We need 500,000 handles a year for the three-finger side of household scissors. The datum is the pivot, with x toward the tips and z = 0 between the blades. The steel tang to be held is 1.8 mm thick, from z = -1.8 to 0, with corners (-22.5, -2), (-56, 1.4), (-47, -5), (-49.8, -18.6) and (-37.5, -9.9), and 3 mm holes at (-32, -5.3) and (-40.5, -5.5). The finger opening is a kidney of 55 x 21 mm centred near (-81, -8), lined with soft material 3.5 to 5 mm wide that has to stay put. The thumb handle's lug lands at (-74.5, 6.3), on a face about 7 mm long that slopes 9 degrees down toward the tips. Above z = 0, the thumb blade's back runs from (-22.8, 4.4) to (-9.7, -8.3) when shut and swings through at least 60 degrees. Fingers pull with up to 150 N. Total thickness may reach 12 mm, and hands may be wet.

A long loop bends more than a short one, so stiffness leads. The material is 30% glass-filled polypropylene, moulded directly round the tang, whose holes and waist lock it.

A 4 mm thick rib runs round the inside of the loop and takes up half the lining's width, 1.75 to 2.5 mm. It stiffens the hard wall, which is only about 3 mm wide at the far end, and gives the lining something to straddle.

The thickness grows from 7.3 mm at the front end to about 8.6 mm at the loop's end. The edges round away from the parting plane at z = 0, so the handle leaves the mould and has no sharp corner.

A low pad, 5.5 mm thick and about 9 mm long, receives the lug with a little to spare at each end. The slanted nose lets the thumb blade swing past. The loop's root carries the most bending and should be load-tested.

The model, in FreeCAD:

```python
"""Finger handle."""

from math import cos, radians, sin, tan

import FreeCAD as App
import Part
from FreeCAD import Vector

BLADE_T = 1.8  # ground from 2.2 mm strip
TIP = 93
FINGER_BLADE = [(52, -5.25, 1600), (TIP, -1.25, 1), (TIP, 1.3, 1), (85, 6.4, 2), (-8, 7.7, 3)]
FINGER_TANG = [(-22.5, -2, 5), (-56, 1.4, 1.5), (-47, -5, 8), (-49.8, -18.6, 1.5), (-37.5, -9.9, 15)]
TANG_HOLE = 3  # the handle's plastic keys through two in each tang
FINGER_KEYS = [(-32, -5.3), (-40.5, -5.5)]
FINGER = dict(
    outline=[(-19, -0.1, 1.5), (-34.5, 1.4, 1.8), (-48.5, 3, 2), (-65.5, 4.5, 2.1), (-84.5, 7.4, 2.2), (-96, 10.5, 2.2),
             (-106.5, 11.9, 2.2), (-113.3, 8.3, 2.1), (-117.1, -3, 2), (-112.4, -14.5, 2.2), (-101, -22.8, 2.4),
             (-86.5, -27.7, 2.5), (-73, -29, 2.5), (-61, -27.7, 2.5), (-52, -23.7, 2.4), (-45.5, -17.6, 2.2),
             (-36.5, -13.3, 2), (-24, -11.7, 1.7), (-8, -9.9, 1.4)],
    nose=((-21, -2), 136),
    opening=[(-80, -1.5, 4), (-90, 0.7, 4), (-97, 2.8, 3.9), (-102, 4.1, 4.2), (-106, 3.2, 4.9), (-109.1, -3, 5),
             (-106.4, -10, 4.5), (-98, -15.9, 4), (-86, -19.9, 3.8), (-72, -21.2, 3.9), (-61, -19.3, 3.8), (-53.9, -12, 3.5),
             (-55.5, -5.5, 3.7), (-61, -3.6, 4), (-69, -3.1, 4.1)],
    stop=[(-5.1, 0, 0.8), (-6, -2.6, 0), (6, -2.6, 0), (4.2, 0, 0.8)],
    rib=0.5,  # share of the lining's width that the rib takes up
)
HALF_T, TAPER = 3.6, 0.006  # half the thickness at the pivot, and its growth toward the loops
CROWN = [(0, 0), (0.3, 0.04), (0.6, 0.16), (0.82, 0.36), (0.96, 0.68), (1, 1)]  # shares of height and of rounded edge
NOSE_R = 1
STOP_AT, STOP_SLANT = (-74.5, 6.3), -9  # where lug and pad meet
STOP_T, STOP_DRAFT, STOP_R = 5.5, 1, 0.4
RIB_T, RIB_SLOPE, SEAT_DRAFT = 4, 0.4, 0.15  # a rib stiffens each loop and keys the ring; its flanks rise to its root


def outline(corners, inset=0, height=0):
    """A closed outline through corners (x, y, radius), moved inward by inset and up to height."""
    bends = []
    for i, (x, y, radius) in enumerate(corners):
        corner = Vector(x, y, 0)
        back = (Vector(*corners[i - 1][:2]) - corner).normalize()
        ahead = (Vector(*corners[(i + 1) % len(corners)][:2]) - corner).normalize()
        half = back.getAngle(ahead) / 2
        inward = (back + ahead).normalize()
        corner = corner + inward * (inset / sin(half)) + Vector(0, 0, height)
        radius = max(radius - inset, 0)
        reach = radius / tan(half)
        middle = corner + inward * (radius / sin(half) - radius)
        bends.append((radius, corner + back * reach, middle, corner + ahead * reach))

    edges = []
    last = bends[-1][3]
    for radius, start, middle, end in bends:
        edges.append(Part.makeLine(last, start))
        if radius:
            edges.append(Part.Arc(start, middle, end).toShape())
        last = end
    return Part.Wire(edges)


def make_finger_blade():
    """The finger blade's blank with its tang, before grinding and without its pivot hole."""
    blade = Part.Face(outline(FINGER_BLADE + FINGER_TANG)).extrude(Vector(0, 0, -BLADE_T))
    for x, y in FINGER_KEYS:
        blade = blade.cut(Part.makeCylinder(TANG_HOLE / 2, BLADE_T + 2, Vector(x, y, -BLADE_T - 1)))
    return blade


def level(share, more=0):
    """The plane at that share of a handle's half thickness, and so much more."""
    return App.Placement(
        Vector(0, 0, share * HALF_T + more),
        App.Rotation(Vector(0, 0, 1), Vector(share * TAPER, 0, 1)),
    )


def spline(points, knots, seam=None):
    """The cubic spline through points at knots; seam is its derivative at both ends."""
    curve = Part.BSplineCurve()
    if seam is None:
        curve.interpolate(Points=points, Parameters=knots)
        return curve

    # derivatives at the knots that make the curvature continuous
    count = len(points)
    slopes = [seam] * count
    for _ in range(50):
        for i in range(1, count - 1):
            a, b = knots[i] - knots[i - 1], knots[i + 1] - knots[i]
            pull = (points[i] - points[i - 1]) * (3 * b / a) + (points[i + 1] - points[i]) * (3 * a / b)
            slopes[i] = (pull - slopes[i - 1] * b - slopes[i + 1] * a) * (0.5 / (a + b))

    poles = [points[0]]
    for i in range(count - 1):
        third = (knots[i + 1] - knots[i]) / 3
        poles += [points[i] + slopes[i] * third, points[i + 1] - slopes[i + 1] * third]
    poles.append(points[-1])
    curve.buildFromPolesMultsKnots(poles, [4] + [2] * (count - 2) + [4], knots, False, 3)
    for i in range(2, count):
        curve.removeKnot(i, 1, 1e-6)
    return curve


def contour(rows, share, more=0, closed=True):
    """The curve through the rows, moved outward by that share of each row's width, and so much more."""
    rows = rows + rows[:1] if closed else rows
    points = [Vector(x, y, 0) for x, y, _ in rows]
    knots = [0.0]
    for a, b in zip(points, points[1:]):
        knots.append(knots[-1] + (b - a).Length)
    seam = (points[1] - points[-2]).normalize() if closed else None
    curve = spline(points, knots, seam)
    moved = []
    for point, knot, row in zip(points, knots, rows):
        tangent = curve.tangent(knot)[0]
        moved.append(point + Vector(tangent.y, -tangent.x, 0) * (share * row[2] + more))
    return spline(moved, knots, seam)


def seat(shape):
    """Front half of the room in a loop: a drafted wall with the rib at its foot."""
    sections = [(level(0), 1 - shape["rib"], -SEAT_DRAFT), (level(0, RIB_T / 2), 1 - shape["rib"], 0),
                (level(0, RIB_T / 2 + RIB_SLOPE), 1, -SEAT_DRAFT), (level(1), 1, 0)]
    wires = []
    for plane, share, more in sections:
        wire = Part.Wire([contour(shape["opening"], share, more).toShape()])
        wire.Placement = plane
        wires.append(wire)
    return Part.makeLoft(wires, True, True)


def stop(shape):
    """Front half of a closing stop."""
    height = STOP_T / 2
    foot = outline(shape["stop"])
    top = outline(shape["stop"], height * tan(radians(STOP_DRAFT)), height)
    body = Part.makeLoft([foot, top], True, True)
    body = body.makeFillet(STOP_R, [e for e in body.Edges if e.BoundBox.ZMin > height / 2])
    body.Placement = App.Placement(Vector(*STOP_AT, 0), App.Rotation(Vector(0, 0, 1), STOP_SLANT))
    return body


def close_nose(side, nose, share):
    """The outline closed by the straight nose, with a rounded corner at each end of it."""
    (x, y), slant = nose
    inward = Vector(-sin(radians(slant)), cos(radians(slant)), 0)
    base = Vector(x, y, 0) + inward * (share * NOSE_R)

    def centre(t):
        """Centre of a corner's arc that touches the side at t."""
        tangent = side.tangent(t)[0]
        return side.value(t) + Vector(-tangent.y, tangent.x, 0) * NOSE_R

    first, last = side.FirstParameter, side.LastParameter
    touches = []
    for outer in (first, last):
        inner = (first + last) / 2
        for _ in range(50):
            t = (outer + inner) / 2
            if (centre(t) - base).dot(inward) < NOSE_R:
                outer = t
            else:
                inner = t
        touches.append(inner)

    arcs = []
    for t in touches:
        touch = side.value(t)
        c = centre(t)
        foot = c - inward * NOSE_R
        middle = c + ((touch - c) + (foot - c)).normalize() * NOSE_R
        arcs.append((touch, middle, foot))
    upper, lower = arcs
    return Part.Wire([
        side.toShape(*touches),
        Part.Arc(*lower).toShape(),
        Part.makeLine(lower[2], upper[2]),
        Part.Arc(*reversed(upper)).toShape(),
    ])


def grip(shape):
    """Front half of a handle's outer body."""
    wires = []
    for rise, share in CROWN:
        side = contour(shape["outline"], -share, closed=False)
        wire = close_nose(side, shape["nose"], share)
        wire.Placement = level(rise)
        wires.append(wire)
    return Part.makeLoft(wires, True, False, False, 8).fuse(stop(shape))


front = grip(FINGER).cut(seat(FINGER))
back = front.mirror(Vector(0, 0, 0), Vector(0, 0, 1))
result = front.fuse(back).cut(make_finger_blade()).removeSplitter()
Part.show(result)
```
